One finger of a two-finger gripper takes the drive from a pinion and passes half of it on to the other finger, while its tip holds 20 to 60 mm wide objects. From its pivot, x forward and y outward, the other finger's pivot is at (0, -26) mm and carries a 13-tooth gear of module 2, 20°; the 7-tooth pinion, with a 4 mm face and a profile shift of +0.5 module, is at (-19.3, -7.8) and gives 130 N mm at stall. It turns on a 6.9 mm bush in a 6.1 mm gap between plates, above a 0.5 mm washer, 11° outward and 33.4° inward from the position described; the plates' front edge is at x = 13.5, the tip should reach about 60 mm from the pivot, and the pads must open to 70 mm or more. The workshop cuts sheet and makes 200 a year.

Both gears and the arm lie in one plane, so the finger can be a single flat piece. I cut it by laser from 5 mm acrylic, and drill and ream the 7.0 mm pivot hole.

Equal and opposite motion needs 13 teeth here too. The two meshes together sweep from 191° to 303° around the pivot, so seven teeth are enough and the rest of the rim becomes arm. At stall the tooth force is 130 / 7 = 18.6 N, and the 2.9 mm thick root sees about 12 MPa over a 4 mm face.

The arm bows outward to make room for the object. The serrated pad starts at (50.5, 18) mm: its inner corners are 80 mm apart when open. The pad slopes at 33.7°, so the two pads are parallel when shut. Behind it the inner face leans inward as the finger closes, which keeps a round object from slipping forward.

A three-cornered window saves mass and leaves bars at least 4 mm wide.

The part in FreeCAD (millimetres):

```python
"""Left finger."""

import math
import FreeCAD as App
import Part
from FreeCAD import Vector


def polar(radius, degrees):
    return Vector(radius * math.cos(math.radians(degrees)), radius * math.sin(math.radians(degrees)), 0)


ACRYLIC = 5
MODULE, PRESSURE_ANGLE, BACKLASH = 2, 20, 0.15  # teeth
FINGER_TEETH = 13
PIVOT_HOLE = 7
FINGER_BACK = [(-9.5, 11), (-1.5, 24), (2, 28), (22, 36), (33, 35), (55.5, 27.5)]  # forward and outward from the pivot
FINGER_TIP, FINGER_PAD, SERRATIONS, SERRATION_DEEP = (58, 23), (50.5, 18), 5, 0.7
FINGER_INSIDE = [(25.5, 22.5), (15.5, 14), (19, 4.5), (12, 0)]
FINGER_WINDOW, FINGER_WINDOW_R = [(3.5, 23.5), (13, 17.5), (24, 31.5)], 0.8
FINGER_PITCH = 360 / FINGER_TEETH
MESH_TOOTH = -90 + FINGER_PITCH / 4
LEFT_TEETH = [MESH_TOOTH + FINGER_PITCH * k for k in range(-4, 3)]  # they reach round to the pinion


def involute_teeth(teeth, shift, tip_r, angles):
    """Edges of teeth centred at the given angles, each with the round root that follows it."""
    pitch_r = MODULE * teeth / 2
    base_r, root_r = pitch_r * math.cos(math.radians(PRESSURE_ANGLE)), pitch_r + MODULE * (shift - 1.25)
    thick = MODULE * (math.pi / 2 + 2 * shift * math.tan(math.radians(PRESSURE_ANGLE))) - BACKLASH

    def involute(r):
        angle = math.acos(base_r / r)
        return math.tan(angle) - angle

    flank = [(r, math.degrees(thick / 2 / pitch_r + involute(pitch_r) - involute(r))) for r in (base_r + (tip_r - base_r) * k for k in (0, 0.15, 0.35, 0.65, 1))]
    pitch = 360 / teeth
    for angle in angles:
        rising, falling = [polar(r, angle - half) for r, half in flank], [polar(r, angle + half) for r, half in flank[::-1]]
        for points in (rising[:3], rising[2:], (rising[-1], polar(tip_r, angle), falling[0]), falling[:3], falling[2:]):
            yield points
        yield (falling[-1], polar(root_r, angle + pitch / 2), polar(base_r, angle + pitch - flank[0][1]))


teeth = list(involute_teeth(FINGER_TEETH, 0, MODULE * (FINGER_TEETH / 2 + 1), LEFT_TEETH))
tip, pad = Vector(*FINGER_TIP), Vector(*FINGER_PAD)
along = (tip - pad).normalize()
sunk = Vector(-along.y, along.x, 0) * SERRATION_DEEP
serration = [pad + (tip - pad) * (k / 2 / SERRATIONS) + sunk * (k % 2) for k in range(2 * SERRATIONS + 1)]

inside = [Vector(*p) for p in FINGER_INSIDE[::-1]]
back = [Vector(*p) for p in FINGER_BACK[::-1]]
arcs = [Part.Arc(*points).toShape() for points in teeth]
outline = Part.makePolygon([teeth[-1][-1]] + inside + serration + back + [teeth[0][0]])
blank = Part.Face(Part.Wire(arcs + outline.Edges)).extrude(Vector(0, 0, ACRYLIC))

corners = [Vector(*p) for p in FINGER_WINDOW]
window = Part.Face(Part.makePolygon(corners + corners[:1])).extrude(Vector(0, 0, ACRYLIC))
window = window.makeFillet(FINGER_WINDOW_R, [e for e in window.Edges if e.BoundBox.ZLength > ACRYLIC / 2])

hole = Part.makeCylinder(PIVOT_HOLE / 2, ACRYLIC + 2, Vector(0, 0, -1))

result = blank.cut(window).cut(hole)
Part.show(result)
```
